A lift truck's mast is bolted to the rear wall of its chassis at four points. Each point needs a piece on the wall that takes two screws. Yearly need: 400.

- The wall is 10 mm steel plate. The mast's cross tie faces it at a nominal distance of 20 mm.
- Shims of 1 to 7 mm, nominally 4, go between the tie and this piece to set the mast plumb.
- Two M16 screws, one 50 mm above the other, come through 20 mm holes in the tie. They reach 25 mm past the tie's face.
- The load tries to tip the mast away from the wall, with up to 8.6 kN at each point.

A 10 mm wall is too thin for a good M16 thread, and the gap has to be filled anyway. One block does both jobs.

Its thickness follows from the gap: 20 less the nominal 4 mm shim leaves 16. Block and wall are tapped together, which gives 26 mm of thread. With the nominal shim the screw engages 21 mm of it, and 18 with the thickest. Each screw carries 4.3 kN.

The block is 50 × 100, so each hole has 25 mm from its centre to the nearest edges.

It is sawn from S235 flat bar and welded to the wall. Drilling and tapping come after welding, so that the thread runs on from block to wall.

The part in build123d (millimetres):

```python
"""Mast pad."""

from build123d import *

BAY_BACK = -300
RAIL_W = 120
OUTER_X = -392
TIE_X, TIE_T = OUTER_X + RAIL_W / 2, 12
TIE_FACE = TIE_X + TIE_T
PAD_W = 50
PAD_H = 100
PAD_PITCH = 50
SHIM_T = 4
CUT = Mode.SUBTRACT
SIDES = (-1, 1)


def holes(d, points):
    with Locations(*points):
        Circle(d / 2, mode=CUT)


with BuildPart() as pad:
    with BuildSketch():
        Rectangle(PAD_W, PAD_H)
        holes(16, [(0, s * PAD_PITCH / 2) for s in SIDES])
    extrude(amount=BAY_BACK - TIE_FACE - SHIM_T)

result = pad.part
```
